- Carries the spinning bell of a drone motor in two ball bearings, at up to 4,400 rpm.
- Datum: lower face of the lower bearing, z up.
- Bearings 6901 (12 mm bore) at z 0 to 6 and z 19 to 25. The shaft must slide in from above without loading the balls.
- The bell's hub has a 12 mm bore from z 25.9 to 33; its top is flat.
- The propeller hub sits on that top and is centred in a 16 mm bore, 3 mm deep.
- A closed floor lies at z −3.3. It is screwed on after the shaft is in and secured; until then the lower bearing is open from below.
- The propeller lifts with up to 150 N, and a spring adds 20 N the same way. Magnets and propeller are both on the bell, so no drive torque passes through.
- Damp, dusty. 18,000 a year.

With no torque to carry, the shaft only locates the bell and holds 170 N of lift. It is turned from 303 stainless, which cuts freely and needs no coating.

A head, 15.97 mm across and 2 mm high, lies on top of the bell. The bell pulls up against it, so lift does not depend on the press fit, and the same head centres the propeller hub.

In the bell the shaft is 12.03 mm, a light press. Below that it is 11.99 mm, so it slides through both bearings and nothing is forced through the balls.

At the bottom a standard 12 x 1 mm circlip in an 11.5 mm groove hooks under the lower bearing. The groove's face has 9 mm², so 170 N presses on it with 19 MPa.

The shaft ends at z −2.5, 0.8 mm above the floor, with a chamfer to enter the bearings.

The part in CadQuery (millimetres):

```python
"""Motor shaft. The brief's datum, the lower face of the lower bearing, is at z = 8 here."""

import cadquery as cq

BREAK = 0.4
SNUG = 0.03
BELL_TOP = 41
CARRIER_TOP = 33
BEARING_W = 6
BEARING_LEVELS = [8, CARRIER_TOP - BEARING_W]
SHAFT_SEAT_D, SHAFT_PRESS_D, SHAFT_END = 11.99, 12.03, 5.5  # g6: it slides through the inner rings
SHAFT_HEAD_D, SHAFT_HEAD_H = 16, 2
GROOVE_D, GROOVE_W, CIRCLIP_T = 11.5, 1.1, 1  # DIN 471, 12 x 1
WAVE_H = 0.9

BELL_HUB_Z = CARRIER_TOP + WAVE_H  # a wave washer under the bell preloads both bearings against the circlip
GROOVE_Z = BEARING_LEVELS[0] - CIRCLIP_T

groove = (
    cq.Workplane("XY", origin=(0, 0, GROOVE_Z))
    .circle(SHAFT_HEAD_D)
    .circle(GROOVE_D / 2)
    .extrude(GROOVE_W)
)

shaft = (
    cq.Workplane("XY", origin=(0, 0, SHAFT_END))
    .circle(SHAFT_SEAT_D / 2)
    .extrude(BELL_HUB_Z - SHAFT_END)
    .faces(">Z")
    .workplane()
    .circle(SHAFT_PRESS_D / 2)
    .extrude(BELL_TOP - BELL_HUB_Z)
    .faces(">Z")
    .workplane()
    .circle((SHAFT_HEAD_D - SNUG) / 2)
    .extrude(SHAFT_HEAD_H)
    .faces("<Z or >Z")
    .edges()
    .chamfer(BREAK)
    .cut(groove)
)

result = shaft
```
